Three 10 kV conductors enter our outdoor fuse cabinet through its steel roof, 285 mm apart. Each needs an insulating body round a 12 mm stem. Heights are from the roof's top face.

- The roof hole is 110 mm. An earthed flange with a 100 mm bore, from 3 to 43 mm up, is cemented round the body; it goes on from below.
- On top, at 228 mm, sits a 54 mm cap with a 28 mm spigot, 31 mm long, and a gasket of 28/52 mm.
- The foot is 170 mm below the roof. Under it lies the stem's cross key, 44 × 20 × 12 mm, with a 1 mm cushion. The key must not turn when the nuts are tightened, and its underside must be 7 mm below the foot.

The line may pull with 150 N at 262 mm. The insulation must stand 75 kV impulse, with 120 mm of air to earth and 300 mm of surface path outdoors. Rain, snow, −45 to +40 °C. 900 a year.

Porcelain does not track or weather under outdoor voltage. At 900 a year it can be turned leather-hard, slotted, glazed and fired, without a mould.

Three sheds, 170, 170 and 125 mm across, stretch the surface path from flange to cap to about 370 mm, against the 300 asked. Their rims droop below the roots, by 9 mm on the two wide sheds and 6 mm on the top one, so rain drips off and the undersides stay drier. In air, cap and flange are 188 mm apart, and the foot is 167 mm below the roof sheet.

The body is 90 mm thick where the flange holds it, which leaves 5 mm all round for cement. Below, it is nowhere wider and tapers to 66 mm, so the flange slides on over the foot. At the flange the line's pull gives 150 × (262 − 43) = 33 Nm, or about 0.5 MPa.

The 30 mm bore takes the cap's spigot with 1 mm to spare. A slot across the foot, 21 wide and 6 deep, holds the key against turning. The top seat is ground after firing, because the gasket needs a flat face; it and the cemented band stay unglazed.

CAD program (build123d, mm):

```python
"""Entry porcelain."""

from build123d import *

CUT = Mode.SUBTRACT
PORCELAIN_BORE = 30
KEY_SLOT = (21, 6)
ENTRY_D, ENTRY_TOP, ENTRY_TAIL = 90, 228, 170
ENTRY_SHEDS = ((170, 78), (170, 130), (125, 185))  # diameter, height of the drip edge
ENTRY_CAP_D = 54


def about(width, middle=0):
    return middle - width / 2, middle + width / 2


def block(xs, ys, zs, mode=Mode.ADD):
    with Locations(tuple(sum(span) / 2 for span in (xs, ys, zs))):
        Box(*(abs(b - a) for a, b in (xs, ys, zs)), mode=mode)


def outline(points, radius=0):
    face = Face(Wire.make_polygon([Vector(p) for p in points]))
    return face.fillet_2d(radius, face.vertices()) if radius else face


def turned(profile, mode=Mode.ADD):
    """Revolves corners (r, z), or (r, z, fillet), about z."""
    face = outline([p[:2] for p in profile])
    for r, z, *radius in profile:
        if radius:
            face = face.fillet_2d(radius[0], [face.vertices().sort_by_distance((r, z, 0))[0]])
    revolve(Plane.XZ * face, Axis.Z, mode=mode)


def sheds(core, rows, rise):
    """The outline of drooping sheds on a core of this diameter, from the lowest up."""
    return [p for d, z in rows for p in ((core / 2, z + 10, 4), (d / 2, z - 1, 3), (d / 2, z + 9, 4), (core / 2, z + rise, 6))]


def entry_porcelain_body():
    bore, r = PORCELAIN_BORE / 2, ENTRY_D / 2
    with BuildPart() as part:
        turned([(bore, -ENTRY_TAIL), (r - 12, -ENTRY_TAIL), (r, -30, 20), (r, 55, 20), *sheds(ENTRY_D - 6, ENTRY_SHEDS, 34)[:-1], (ENTRY_CAP_D / 2 + 3, ENTRY_TOP), (bore, ENTRY_TOP)])
    return part.part


body = entry_porcelain_body()
foot = -ENTRY_TAIL

with BuildPart() as part:
    add(body)
    block(about(ENTRY_D), about(KEY_SLOT[0]), (foot - 1, foot + KEY_SLOT[1]), CUT)

result = part.part
```
